The upright module of a bench gantry hangs on the carriage of a horizontal beam. Your part joins the two. Datum: centre of the carriage's face, x across, y up.

The carriage's face is 49 mm wide and reaches y = ±40, with M5 threads at x = ±20, y = ±30. The beam behind it ends at y = 40, and a sensor flag on it reaches y = 49.

The module's flat back is 80 mm wide and runs from y = -36 to 164. It has 6.2 mm slots at x = ±20 that take M5 slot nuts, and a reamed 6 mm hole at (0, 50). Its height must repeat without measuring, or it strikes parts below.

A cable arm is screwed to your part's rear face with two M4 at (0, 81) and (0, 96). The tool pushes with 500 N, up or down, 61 mm in front of the module's back. Yearly need: 300.

Slot nuts alone would let the module slide, so two 6 mm pins are pressed into the plate. One enters the module's reamed hole and sets the height. The other, at (20, -18), enters a slot and keeps the module upright. The first could carry the whole push: 500 / 28.3 mm² = 18 MPa.

The plate is 6061-T6, milled, 10 mm thick. Four countersunk M5 hold it on the carriage, with their heads below the face on which the module lies.

The module's own screws must be reached once it hangs in place. The plate therefore runs up as a 60 mm wide tongue to y = 105, with six M5 at y = 55, 75 and 95, all above the beam and its flag. They are counterbored from behind, leaving 5.5 mm under the heads.

The push bends the tongue with 500 x 61 = 30.5 N m. Across the lowest counterbores 41 mm of full thickness remains, which gives 30,500 / (41 x 10² / 6) = 45 MPa.

The model, in CadQuery:

```python
"""Z adapter. The face on z = 0 lies on the X carriage, the other carries the Z base."""

import cadquery as cq

WIDTH = 80
EDGE = 0.4  # broken edges
LEAD_IN = 0.5  # chamfer at the mouth of a seat
CLEAR = {3: 3.4, 4: 4.5, 5: 5.5, 6: 6.6}
CBORE = {3: 6, 4: 8, 5: 9.5, 6: 11}
CSK_HEAD = {3: (6.72, 2), 5: (11.2, 3)}  # ISO 10642: head diameter, key
CSK_SINK = 0.1  # a countersunk head lies this far under its face
PIN_D = 6
PIN_FIT = 0.02
BOTTOM_SLOT_X = 20
CARRIAGE_TOP = 61
TOOL_HOLES = (60, 40)
FOOT_T = 6
SLOT_SCREW_GRIP = 5.5  # under the head of an M5 x 10 that goes into a slot nut
ADAPTER_T, ADAPTER_BELOW, ADAPTER_SHOULDER = 10, 40, 50  # heights are from the centre of the carriage's face
TONGUE_W, TONGUE_TOP, TONGUE_R, TONGUE_ROOT, TONGUE_MIDDLE, TONGUE_PITCH = 60, 105, 3, 7.5, 75, 20  # its screws are reached over the bridge and its flag
HEIGHT_PIN, SLOT_PIN = (0, 50), (BOTTOM_SLOT_X, -18)  # one pin enters a hole in the Z base, the other its slot
BRIDGE_Z = CARRIAGE_TOP + FOOT_T + WIDTH / 2
CHAIN_R = 38
TRAY_TOP = 22
SHELF_TOP = TRAY_TOP + 2 * CHAIN_R
ARM_T = 3
ARM_SCREWS = (17, 32)
ARM_TOP = SHELF_TOP + 2 * CHAIN_R


def grid(across, along, x=0, y=0):
    return [(x + i * across / 2, y + j * along / 2) for i, j in ((-1, -1), (1, -1), (1, 1), (-1, 1))]


ADAPTER_TO_CARRIAGE = grid(*reversed(TOOL_HOLES))
ADAPTER_TO_BASE = [(x, TONGUE_MIDDLE + k * TONGUE_PITCH) for k in (-1, 0, 1) for x in (-BOTTOM_SLOT_X, BOTTOM_SLOT_X)]
ADAPTER_PINS = [HEIGHT_PIN, SLOT_PIN]
ADAPTER_THREADS = [(0, ARM_TOP - ARM_T + up - BRIDGE_Z) for up in ARM_SCREWS]


def mirrored(half):
    """An outline's corners (x, y), anticlockwise, from those of its right half."""
    return half + [(-x, y) for x, y in reversed(half)]


def adapter_outline():
    return mirrored([(WIDTH / 2, -ADAPTER_BELOW), (WIDTH / 2, ADAPTER_SHOULDER), (TONGUE_W / 2, ADAPTER_SHOULDER), (TONGUE_W / 2, TONGUE_TOP)])


tongue_root = cq.selectors.BoxSelector(
    (-TONGUE_W / 2 - 1, ADAPTER_SHOULDER - 1, 0),
    (TONGUE_W / 2 + 1, ADAPTER_SHOULDER + 1, ADAPTER_T),
)
pin_seat = PIN_D - PIN_FIT

adapter = (
    cq.Workplane("XY")
    .polyline(adapter_outline())
    .close()
    .extrude(ADAPTER_T)
    .edges(tongue_root)
    .fillet(TONGUE_ROOT)
    .edges("|Z and >Y")
    .fillet(TONGUE_R)
    .faces("<Z or >Z")
    .edges()
    .chamfer(EDGE)
)

# holes from the top face
adapter = (
    adapter.copyWorkplane(cq.Workplane("XY", origin=(0, 0, ADAPTER_T)))
    .pushPoints(ADAPTER_TO_CARRIAGE)
    .cskHole(CLEAR[5], CSK_HEAD[5][0] + 2 * CSK_SINK, 90)
    .pushPoints(ADAPTER_TO_BASE)
    .hole(CLEAR[5])
    .pushPoints(ADAPTER_PINS)
    .cskHole(pin_seat, pin_seat + 2 * LEAD_IN, 90)
    .pushPoints(ADAPTER_THREADS)
    .hole(4)  # M4
)

# counterbores in the face on the carriage
adapter = (
    adapter.copyWorkplane(cq.Workplane("XY"))
    .pushPoints(ADAPTER_TO_BASE)
    .circle(CBORE[5] / 2)
    .cutBlind(ADAPTER_T - SLOT_SCREW_GRIP)
)

result = adapter
```
